In the shoulder drives of an exoskeleton suit this shaft takes a geared motor's torque, 2.7 N m at peak and 1,667 rpm, to the wave generator of a strain wave gear; four are needed a year. Heights count from the wave generator's lower face: its 11 mm bore, with a 4 mm keyway, runs from 0 to 20.2 mm, a 2 mm spacer follows, then a 12 × 24 × 6 mm ball bearing from 22.2 to 28.2 mm, which must take the generator's thrust both ways. A 6 mm bore bearing from −25.8 to −20.8 mm steadies the far end and is out of sight when the shaft goes in; the motor's 6 mm shaft comes down to 24.2 mm, with two flats at 90° that can be reached from the side at 32.5 mm, and its pilot ends at 37.2 mm.

The shaft must drive without slip, locate axially at one bearing and enter the other blind. I turn it from 42CrMo4, cut the keyway, harden it and grind the seats.

A 15.4 mm head bears on the upper bearing's inner ring only. Bearing, spacer and wave generator are held between this head and a circlip in a groove just below 0, so thrust goes to that bearing in both directions. The lower tip is ground to 5.99 mm and slides into its bearing by hand.

The head is bored 6 mm, with a socket 14 mm deep. Its 4.7 mm wall holds two M4 set screws, one for each flat. A 10 mm key drives the generator.

At 11 mm diameter, 2.7 N m gives 16 × 2,700 / (π × 11³) = 10 MPa before the keyway's notch. Below the generator no torque passes, so the stem thins to 8 mm.

The part in CadQuery (millimetres):

```python
"""Input shaft 32. The motor's end is up; the wave generator's lower face, from which the brief's heights count, lies at z = 36.8."""

import cadquery as cq

LEAD = 0.4  # lead-in chamfer
FLANGE_TOP, SPIGOT_H = 13, 3  # seat and pilot of the flexspline
INPUT_D, INPUT_HEAD_D, INPUT_HEAD_H, SPACER_T = 11, 15.4, 8.5, 2
HUB_D, SOCKET_L = INPUT_D - 0.01, 14  # seat of the wave generator; socket for the motor's shaft
INPUT_BEARING, PILOT_BEARING = (12, 24, 6), (6, 13, 5)  # 6901, 686
TIP_D = PILOT_BEARING[0] - 0.01  # the pilot bearing floats: the input shaft's tip slides into it by hand
KEY_W, KEY_L, KEY_DEEP, KEYWAY_W = 4, 10, 2.5, 3.98  # DIN 6885; the shaft's keyway is P9
SET_M = 4
SET_UP = 12.3
SET_WAYS = ((-1, 0, 0), (0, -1, 0))  # two set screws, each on a flat of the motor's shaft
MOTOR_SHAFT = 6

WIDTH, LENGTH, PROUD = 14, 44, 6.2
SEAT = FLANGE_TOP + LENGTH - PROUD - WIDTH  # under the circular spline
HUB_TOP = SEAT + WIDTH + PROUD


def chamfered(profile):
    """A turned profile of points (diameter, z) or (diameter, z, chamfer), as points (radius, z)."""
    points, out = [cq.Vector(p[0] / 2, p[1]) for p in profile], []
    for k, p in enumerate(points):
        near = (points[k - 1], points[(k + 1) % len(points)])
        out += [p + (n - p).normalized() * profile[k][2] for n in near] if len(profile[k]) > 2 else [p]
    return [(p.x, p.y) for p in out]


SPIGOT_TOP = FLANGE_TOP + SPIGOT_H
PILOT_Z = SPIGOT_TOP - PILOT_BEARING[2]
HEAD = HUB_TOP + SPACER_T + INPUT_BEARING[2]
TOP = HEAD + INPUT_HEAD_H
KEY_Z = (SEAT + HUB_TOP) / 2

shaft_profile = [
    (0, PILOT_Z), (TIP_D, PILOT_Z, LEAD), (TIP_D, SPIGOT_TOP + 1), (8, SPIGOT_TOP + 2), (8, SEAT - 4.5), (HUB_D, SEAT - 3),
    (HUB_D, SEAT - 1.1), (10.5, SEAT - 1.1), (10.5, SEAT), (HUB_D, SEAT),  # DIN 471 groove
    (HUB_D, HUB_TOP + 0.3), (INPUT_BEARING[0], HUB_TOP + 0.3, 0.3), (INPUT_BEARING[0], HEAD), (INPUT_HEAD_D, HEAD), (INPUT_HEAD_D, TOP, LEAD),
    (MOTOR_SHAFT, TOP, LEAD), (MOTOR_SHAFT, TOP - SOCKET_L), (0, TOP - SOCKET_L),
]

shaft = cq.Workplane("XZ").polyline(chamfered(shaft_profile)).close().revolve(360, (0, 0, 0), (0, 1, 0))

keyway = (
    cq.Workplane(cq.Plane(origin=(0, INPUT_D / 2 - KEY_DEEP, KEY_Z - 1), xDir=(0, 0, 1), normal=(0, 1, 0)))
    .slot2D(KEY_L, KEYWAY_W)
    .extrude(KEY_W)
)
shaft = shaft.cut(keyway)

for way in SET_WAYS:
    set_screw = cq.Workplane(cq.Plane(origin=(0, 0, HUB_TOP + SET_UP), xDir=(0, 0, 1), normal=way)).circle(SET_M / 2).extrude(INPUT_HEAD_D)
    shaft = shaft.cut(set_screw)

result = shaft
```
